- Closes the rear end of the box at a robot arm's elbow, over a motor and three in-line cable plugs.
- Datum: the box's rear end face and its centre line.
- The box is 118 mm square outside, with corners cut by 12 mm. Its opening is 102 mm square, with corners cut by 22 mm and the eight corners that this leaves rounded by 6 mm.
- Two tapped M4 holes, 10 mm deep, lie in diagonally opposite corners, 45 mm off both centre lines.
- The slack that lets the plugs be drawn out is stowed behind the end face, and needs about 40 mm of depth.
- It carries no load beyond knocks and a leaning hand.
- It comes off for service with a hexagon key from behind, and must keep chips and most coolant mist out.
- 100 needed each year.

A hollow cover with a lip and deep screw pockets would need a mould, which 100 a year doesn't justify. I print it in PA12 powder and paint it.

It starts flush with the box's outline and tapers to 70 mm square over 47 mm. The end wall is 3 mm thick, which leaves 44 mm of depth for the slack cables. The side walls thin from about 11 mm at the joint to 3.5 mm at the end wall.

A lip with 3 mm walls goes 5 mm into the box, 0.4 mm clear of its sides. It centres the cap and makes chips turn a corner. Its eight outer corners are rounded by 6 mm like the opening's, which leaves at least 0.4 mm all round, and 2.65 mm of wall at the corners. Sharp corners would clear the opening's rounds by only 0.02 mm, so a slightly large print, or the paint, would jam there.

The lip's corners are cut like the opening's, so the screws pass outside it, straight into the box's corners. Each screw head sits on 8 mm of nylon, at the bottom of an 8 mm pocket that opens through the sloping side. A key reaches it from behind, and an M4 × 16 screw has 8 mm of thread in the box.

CAD program (build123d, mm):

```python
"""Elbow cap."""

from typing import NamedTuple
from build123d import *

PITCH = {2.5: 0.45, 3: 0.5, 4: 0.7, 5: 0.8, 6: 1, 8: 1.25, 10: 1.5, 12: 1.75, 16: 2}
TAP_DRILL = {2.5: 2.05, 3: 2.5, 4: 3.3, 5: 4.2, 6: 5, 8: 6.8, 10: 8.5, 12: 10.2, 16: 14}
CLEARANCE = {2.5: 2.9, 3: 3.4, 4: 4.5, 5: 5.5, 6: 6.6, 8: 9, 10: 11, 12: 13.5, 16: 17.5}
HEAD_SEAT = {3: 6, 4: 8, 5: 9.5, 6: 11, 8: 14}  # counterbores for ISO 4762
CASE_SIDE = 118
CASE_CLIP = 12
CASE_WALL = 8
CASE_WEB = 22
CASE_FILLET = 6  # rounds of the box's opening, and of the lip that enters it
CAP_L, CAP_END_SIDE, CAP_END_CLIP = 47, 70, 10
CAP_WALL, CAP_LIP, CAP_BOLTS, CAP_SEAT = 3, 5, [(-45, -45), (45, 45)], 8


def octagon(side, clip, radius=0):
    a, b = side / 2, side / 2 - clip
    return [(x, y, radius) for x, y in ((a, -b), (a, b), (b, a), (-b, a), (-a, b), (-a, -b), (-b, -a), (b, -a))]


def outline(points):
    """A polygon; a third number rounds that corner."""
    flat = [p[:2] for p in points]
    anticlockwise = sum(a[0] * b[1] - a[1] * b[0] for a, b in zip(flat, flat[1:] + flat[:1])) > 0
    with BuildSketch(mode=Mode.PRIVATE) as sketch:
        Polygon(*(flat if anticlockwise else flat[::-1]), align=None)
        for x, y, radius in (p for p in points if len(p) > 2 and p[2]):
            fillet(sketch.vertices().sort_by_distance((x, y, 0))[0], radius)
    return sketch.sketch


def slab(sketch, low, high, plane=Plane.XY, mode=Mode.ADD):
    """Extrudes a sketch along the plane's normal from low to high."""
    extrude(plane.offset(low) * sketch, high - low, dir=plane.z_dir, mode=mode)


def turned(points, mode=Mode.ADD, plane=Plane.XY):
    """Revolves an outline of (radius, z) about the plane's normal."""
    revolve(plane * (Plane.XZ * outline(points)), Axis(plane.origin, plane.z_dir), mode=mode)


def top(z):
    return Plane.XY.offset(z)


def flipped(points):
    return [(x, -y) for x, y in points]


class Holes(NamedTuple):
    """A pattern of holes that go in from a face. kind: tapped, drilled, reamed or bored."""
    name: str
    face: Plane
    at: list
    kind: str
    d: float
    depth: float
    through: bool = False
    seat: tuple = ()  # counterbore (diameter, depth) or countersink (diameter,)
    fine: float = 0  # pitch of a fine thread

    @property
    def pitch(self):
        return self.fine or PITCH[self.d]

    @property
    def core(self):
        return self.d - self.fine if self.fine else TAP_DRILL[self.d]

    def places(self, lift=0):
        """One place for each hole, on its screw's seat, z pointing out."""
        sunk = self.seat[1] if len(self.seat) == 2 else 0
        return [Location(self.face) * Pos(x, y, lift - sunk) for x, y in self.at]


def clear(name, face, at, m, depth, sunk=0):
    return Holes(name, face, at, "drilled", CLEARANCE[m], depth, True, (HEAD_SEAT[m], sunk) if sunk else ())


def drill(*patterns):
    """Cuts patterns of holes into the part that is being built."""
    for holes in patterns:
        r, mouth = holes.d / 2, []
        if len(holes.seat) == 2:
            mouth = [(holes.seat[0] / 2, 0), (holes.seat[0] / 2, -holes.seat[1]), (r, -holes.seat[1])]
        elif holes.seat:
            mouth = [(holes.seat[0] / 2, 0), (r, r - holes.seat[0] / 2)]
        floor = [(0, -holes.depth)]
        if holes.kind == "tapped" and not holes.through:  # the tap drill goes three pitches further
            core, end = holes.core / 2, holes.depth + 3 * holes.pitch
            floor = [(core, -holes.depth), (core, -end), (0, -end)]
        elif holes.kind == "reamed" and not holes.through:  # and the reamer's drill half a millimetre
            floor = [(r - 0.1, -holes.depth), (r - 0.1, -holes.depth - 0.5), (0, -holes.depth - 0.5)]
        with BuildPart(mode=Mode.PRIVATE) as cutter:
            turned([(0, 0), *(mouth or [(r, 0)]), (r, -holes.depth), *floor])
        with Locations(*[Location(holes.face) * Pos(x, y) for x, y in holes.at]):
            add(cutter.part, mode=Mode.SUBTRACT)


CASE_SECTION = octagon(CASE_SIDE, CASE_CLIP)
CAP_HOLES = clear("Case screws", top(CAP_L), flipped(CAP_BOLTS), 4, CAP_L, CAP_L - CAP_SEAT)

lip = CASE_SIDE - 2 * CASE_WALL - 0.8
with BuildPart() as cap:
    loft([outline(CASE_SECTION), top(CAP_L) * outline(octagon(CAP_END_SIDE, CAP_END_CLIP))])
    slab(outline(octagon(lip, CASE_WEB, CASE_FILLET)), -CAP_LIP, 0)
    mouth = outline(octagon(lip - 2 * CAP_WALL, CASE_WEB - 2))
    slab(mouth, -CAP_LIP, CAP_SEAT + 4, mode=Mode.SUBTRACT)
    loft([top(CAP_SEAT + 4) * mouth, top(CAP_L - CAP_WALL) * outline(octagon(CAP_END_SIDE - 4, CAP_END_CLIP))], mode=Mode.SUBTRACT)
    drill(CAP_HOLES)

result = cap.part
```
